Children need to look into the dry box of their pool robot and spot a leak without opening it. Design the cover.

- Box rim: 228 x 130 mm, corners 32 mm, with an opening of 190 x 98 mm.
- The cover rests on a gasket line about 100 mm apart across the box, and on twelve steel spacers, 7 mm across.
- Screws: M3 with 7 mm washers at the spacers, at (0 and ±50, ±58), (±107, 0) and (±99, ±50) mm from the centre, each tightened to 0.2 N m.
- Pressure: 0.3 bar from outside. Sag costs buoyancy, so keep it below 1 mm.
- Wiring inside stays 10 mm below the cover.
- Chlorinated water, sun at the poolside, frequent removal.
- Make 60 a year.

Looking in calls for a clear sheet. Polycarbonate is tougher, but acrylic is stiffer and resists scratches and sun better, and here sag is the limit.

Taken as a strip over 100 mm, the cover carries 0.03 x 100²/8 = 37.5 N mm per mm. At 6 mm thick that is 6 MPa and about 0.7 mm of sag. At 4 mm it would be 14 MPa and over 2 mm, which fails the limit.

The outline is laser-cut to match the rim. The twelve 3.4 mm holes are drilled instead, because a laser leaves stressed edges that craze under a screw. Each hole sits over its steel spacer, so the screw clamps the sheet squarely between washer and spacer. Both faces stay plain: no groove or step blurs the view, and the gasket gets the sheet's own smooth surface.

The model, in build123d:

```python
"""Lid."""

from build123d import *

SIDES = (-1, 1)  # port, starboard
M3_CLEAR = 3.4
FLANGE_L = 228
FLANGE_W = 130
FLANGE_R = 32
BOLT_PITCH, BOLT_SIDE_Y, BOLT_END_X, BOLT_CORNER = 50, 58, 107, (99, 50)
LID_BOLTS = [*[(k * BOLT_PITCH, s * BOLT_SIDE_Y) for s in SIDES for k in (-1, 0, 1)], *[(e * BOLT_END_X, 0) for e in SIDES],
             *[(e * BOLT_CORNER[0], s * BOLT_CORNER[1]) for e in SIDES for s in SIDES]]
LID_T = 6

with BuildPart() as lid:
    with BuildSketch():
        RectangleRounded(FLANGE_L, FLANGE_W, FLANGE_R)
    extrude(amount=LID_T)
    with Locations(*[(x, y, LID_T) for x, y in LID_BOLTS]):
        Hole(M3_CLEAR / 2)

result = lid.part
```
